Three lamps light the floor behind a tank cleaning robot, from under its deck's tail. Hold them there and keep their backs dry at 10 bar.

Measured from the deck's underside:
- Deck: 1.5 mm sheet with two 4.5 mm holes, 58 mm apart, 20 mm ahead of its rear edge. Its side walls are 207 mm apart.
- A caster wheel swings below, with its top 45.5 mm down.
- Each lamp: a head 37 mm across, and a plug 30.9 mm across and 14 mm long, 31.9 mm over the first 6.5 mm. A 1.5 mm O-ring sits on a 28.6 mm root, 10 to 12 mm deep. There is an M3 thread in its side at 4.5 mm. A small socket and wires follow behind.
- One lead comes from ahead, with an M12 x 1.5 sealed fitting. Vacuum test plugs have the same thread.
- 20 a year.

Three separate housings would need three leads, each with its own sealed fitting. One block can join the lamps inside, so I mill it from acetal plate, which takes threads and doesn't corrode.

It is 168 mm long, 30 mm thick and 38 mm high, which leaves 7.5 mm over the wheel. The lamps sit 58 mm apart in 31 mm seats, where the O-ring is squeezed 20%. The seats are 22 mm deep, so 8 mm remain behind each plug for its socket and wires. Their mouths open to 32 mm for the plug's step, with a taper that leads the ring in. The thinnest wall that keeps water out, under a seat, is 2 mm and carries about 1 x 15.5 / 2 = 8 MPa.

A 10.5 mm way, drilled from both ends, cuts into all three seats. Its ends are tapped M12 for test plugs, and the lead enters by a third M12 port behind one outer lamp. The two M4 threads for the deck lie midway between lamps, where the block is solid.

CAD program (CadQuery, mm):

```python
"""Lamp bar.

The origin is on the middle lamp's axis, in the face that the lamps enter, 20.5 below the deck's underside.
x runs along the bar, y up to the deck, and z aft, out of the seats. DECK_Z and BAR_Z are heights over the floor.
"""

from math import radians, tan
import cadquery as cq

PITCH = {4: 0.7, 12: 1.5}  # ISO 261
TAP_DRILL = {4: 3.3, 12: 10.5}
CLEAR = {3: 3.4}  # ISO 273
UP = (0, 0, 1)
SIDES = (-1, 1)

DECK_Z = 122
SKID_SHEET = 1.5
UNDER_DECK = DECK_Z - SKID_SHEET
RIM_SCREW = 4.5
RELIEF_DEPTH = 7
POD_D = 35
POD_SEAT = 31
POD_RELIEF = 32
LED_WIRE = (-11.5, 3)
BAR_Z = 100
BAR_HALF = 84
BAR_T = 30
BAR_BORE_DEPTH = 22
BAR_WAY_Z = -19
BAR_CHAMFER, BAR_LEAD_IN = 0.3, (POD_RELIEF - POD_SEAT) / 2 / tan(radians(30))
BAR_LAMPS, BAR_SCREWS = (-58, 0, 58), [(s * 29, -8) for s in SIDES]
BAR_TOP, BAR_PORT = UNDER_DECK - BAR_Z, (BAR_LAMPS[2] + LED_WIRE[0], 0)


def tapped(at, along, size, tap_depth, depth=None):
    """A blind tapped hole, drilled two pitches deeper than its thread unless a depth is given.

    The thread is drawn at its major diameter.
    """
    r = TAP_DRILL[size] / 2
    depth = depth or tap_depth + 2 * PITCH[size]
    hole = (
        cq.Workplane("XZ")
        .polyline([
            (0, -0.5),
            (size / 2, -0.5),
            (size / 2, tap_depth),
            (r, tap_depth),
            (r, depth),
            (0, depth + r / tan(radians(59))),
        ])
        .close()
        .revolve(360, (0, 0, 0), (0, 1, 0))
    )
    return cq.Workplane(obj=hole.val().moved(cq.Plane(origin=at, normal=along).location))


bar = (
    cq.Workplane("XY")
    .box(2 * BAR_HALF, BAR_TOP + POD_D / 2, BAR_T, centered=(True, False, False))
    .translate((0, -POD_D / 2, -BAR_T))
    .edges("|Z and <Y")
    .fillet(5)
)

# Lamp seats, with the chamfer at the mouth
seat = (
    cq.Workplane("XZ")
    .polyline([
        (0, -BAR_BORE_DEPTH),
        (POD_SEAT / 2, -BAR_BORE_DEPTH),
        (POD_SEAT / 2, -RELIEF_DEPTH - BAR_LEAD_IN),
        (POD_RELIEF / 2, -RELIEF_DEPTH),
        (POD_RELIEF / 2, -BAR_CHAMFER),
        (POD_RELIEF / 2 + BAR_CHAMFER, 0),
        (0, 0),
    ])
    .close()
    .revolve(360, (0, 0, 0), (0, 1, 0))
)
for x in BAR_LAMPS:
    bar = bar.cut(seat.translate((x, 0, 0)))

# Wire ways from both ends, and the port in the back
for s in SIDES:
    bar = bar.cut(tapped((s * BAR_HALF, 0, BAR_WAY_Z), (-s, 0, 0), 12, 15, BAR_HALF - 12))
bar = bar.cut(tapped((*BAR_PORT, -BAR_T), UP, 12, 11))

# Deck screws
for x, z in BAR_SCREWS:
    bar = bar.cut(tapped((x, BAR_TOP, z), (0, -1, 0), 4, 12))

# Rim screws
rim_holes = (
    cq.Workplane("XZ", origin=(0, -POD_D / 2 - 0.5, 0))
    .pushPoints([(x, -RIM_SCREW) for x in BAR_LAMPS])
    .circle(CLEAR[3] / 2)
    .extrude(-(3.5 + 0.5))
)
bar = bar.cut(rim_holes)

result = bar
```
